A block that splits pumped oil between five hand-set needle valves, some of them shut. Sizes in mm from the middle of the row, at the needles' 2 mm closing circle.
- Needles at 15 pitch, lifting 1.5: 1.94 pin reaching 1 down, 90° cone, 2.8 stem, M5x0.5 from 3.5 to 7 up, 6.6 land at 8, 1.2 O-ring on a 5.1 root at 9.55, 6.95 collar from 10.3 to 13.5, head at 17.
- Beneath each, an R1/8 end: tip 5.1 down, hexagon 11.6 down.
- Right end, 46 out, 2.5 up: M8x1 stud 7 long, its 10.4 x 1.4 spigot pressing an 8.5 x 1 O-ring.
- Opposite end, same axis: M6 taper plug, 6 long, flush.
- Two front-to-back M5 screws, 82 apart, 11.3 up; depth 16 at most.
- 20 bar; 200 N closing force per needle; coolant mist.
- At most 90 g; 20,000 a year.

About 25 cm³ of metal remains round these bores: 67 g in aluminium, 211 g in brass. With a 90 g limit I take extruded 6061-T6 bar, 14 x 25 mm, saw it to 92, machine it and anodise it against coolant.

Each valve bore steps down from the top, so seat, thread and seal bore are cut in one clamping and stay in line. The seal bore is 7 mm, which squeezes the ring 21%, with a 60° lead-in from 8.2. A 4.5 mm chamber round the 2.8 stem lets the 4 mm gallery feed past a shut needle.

The seat is a 2 mm reamed hole under a 90° cone, 2.6 at its mouth. It bears 200 N on 2.17 mm², or 92 MPa.

The inlet thread leaves 2.05 mm under the screw hole, and its O-ring recess 1.8. The outlet threads leave 2.1 mm to the side faces. Only 0.95 mm remains above the screw holes, and less at their countersunk mouths, which is the thinnest place.

The model, in CadQuery:

```python
"""Body. Heights count from its underside, 10 below the needles' closing circle."""

import cadquery as cq
from math import radians, tan

LENGTH, THICK, HEIGHT = 92, 14, 25
EDGE_R = 0.4
OUTLETS, SPACING = 5, 15
STATIONS = [((i - (OUTLETS - 1) / 2) * SPACING, 0) for i in range(OUTLETS)]
BOLT_D, BOLT_MOUTH, BOLT_CENTRES, BOLT_Z = 5.5, 6.2, 82, 21.3  # for M5 screws; 2 of metal over the inlet's thread, 3 over the plug's
GALLERY_D, GALLERY_Z = 4, HEIGHT / 2
SEAT_D, SEAT_MOUTH, SEAT_CONE, SEAT_Z = 2, 2.6, 90, 10  # reamed hole under a broad cone that bears the shutting force
SEAL_MOUTH, SEAL_LEAD = 8.2, 60  # lead-in for the O-ring
SEAL_D, SEAL_DEPTH, SEAL_DRILL, SEAL_DRILLED = 7, 7, 6.8, 7.5  # H7; keeps the O-ring for as long as the thread holds
PORT_D = 9.728
PORT_DRILL = 8.7
PORT_MOUTH = 10
OUTLET_TAPPED, OUTLET_DRILLED = 7.3, 8.7  # to the tip of a bottoming tap with 2 pitches of lead
STUD_D = 8
STUD_PITCH = 1
STUD_CLEAR_D, STUD_CLEAR_L = 8.5, 2.8  # room for the stud's plain part
FACE_BORE, FACE_CORD, FACE_GAP = 8.5, 1, 0.8  # the O-ring under the spigot, 20% squeeze
RECESS_D = FACE_BORE + 2 * FACE_CORD
SPIGOT_L = 1.4
RECESS_DEPTH, RECESS_MOUTH = SPIGOT_L + FACE_GAP, RECESS_D + 0.2  # its chamfer clears the radius at the spigot's root
END_TAPPED, END_DRILLED = 8.5, 10
PLUG_D = 6
PLUG_PITCH = 1
PLUG_CLEAR_D, PLUG_CLEAR_L = 6.5, 1.5  # the port's thread starts this deep, so the plug is flush 1.5 turns past hand tight
SEAT_H = (SEAT_MOUTH - SEAT_D) / 2 / tan(radians(SEAT_CONE / 2))
NEEDLE_D, NEEDLE_PITCH = 5, 0.5  # M5x0.5
NEEDLE_DRILL = NEEDLE_D - NEEDLE_PITCH
THREAD_Z = 3.5  # the needle's thread starts this far above the closing circle
TAPPED_Z = SEAT_Z + THREAD_Z - 2 * NEEDLE_PITCH
INLET_PORT = cq.Workplane("YZ", origin=(LENGTH / 2, 0, GALLERY_Z))
PLUG_PORT = cq.Workplane("ZY", origin=(-LENGTH / 2, 0, GALLERY_Z))
OUTLET_PORTS = cq.Workplane(cq.Plane((0, 0, 0), (1, 0, 0), (0, 0, -1)))

body = (
    cq.Workplane("XY")
    .box(LENGTH, THICK, HEIGHT, centered=(True, True, False))
    .edges("|X")
    .fillet(EDGE_R)
    # mounting holes
    .copyWorkplane(cq.Workplane("XZ", origin=(0, -THICK / 2, BOLT_Z)))
    .pushPoints([(-BOLT_CENTRES / 2, 0), (BOLT_CENTRES / 2, 0)])
    .cskHole(BOLT_D, BOLT_MOUTH, 90, THICK)
    .copyWorkplane(cq.Workplane("ZX", origin=(0, THICK / 2, BOLT_Z)))
    .pushPoints([(0, -BOLT_CENTRES / 2), (0, BOLT_CENTRES / 2)])
    .cskHole(BOLT_D, BOLT_MOUTH, 90, THICK)
)

body = (
    body.copyWorkplane(INLET_PORT)
    .pushPoints([(0, 0)])
    .hole(GALLERY_D)  # gallery
    .pushPoints([(0, 0)])
    .cskHole(RECESS_D, RECESS_MOUTH, 90, RECESS_DEPTH)
    .pushPoints([(0, 0)])
    .hole(STUD_CLEAR_D, STUD_CLEAR_L)
    .pushPoints([(0, 0)])
    .hole(STUD_D, END_TAPPED)
    .pushPoints([(0, 0)])
    .hole(STUD_D - STUD_PITCH, END_DRILLED)
)

body = (
    body.copyWorkplane(PLUG_PORT)
    .pushPoints([(0, 0)])
    .cboreHole(PLUG_D, PLUG_CLEAR_D, PLUG_CLEAR_L, END_TAPPED)
    .pushPoints([(0, 0)])
    .hole(PLUG_D - PLUG_PITCH, END_DRILLED)
)

body = (
    body.copyWorkplane(OUTLET_PORTS)
    .pushPoints(STATIONS)
    .cskHole(PORT_D, PORT_MOUTH, 90, OUTLET_TAPPED)
    .pushPoints(STATIONS)
    .hole(PORT_DRILL, OUTLET_DRILLED)
)

body = (
    body.copyWorkplane(cq.Workplane("XY", origin=(0, 0, HEIGHT)))  # seal bore, thread and chamber
    .pushPoints(STATIONS)
    .cskHole(SEAL_D, SEAL_MOUTH, SEAL_LEAD, SEAL_DEPTH)
    .pushPoints(STATIONS)
    .hole(SEAL_DRILL, SEAL_DRILLED)
    .pushPoints(STATIONS)
    .hole(NEEDLE_D, HEIGHT - TAPPED_Z)
    .pushPoints(STATIONS)
    .hole(NEEDLE_DRILL, HEIGHT - SEAT_Z - SEAT_H)
    .copyWorkplane(cq.Workplane("XY", origin=(0, 0, SEAT_Z + SEAT_H)))  # seat
    .pushPoints(STATIONS)
    .cskHole(SEAT_D, SEAT_MOUTH, SEAT_CONE, SEAT_Z)
)

result = body
```
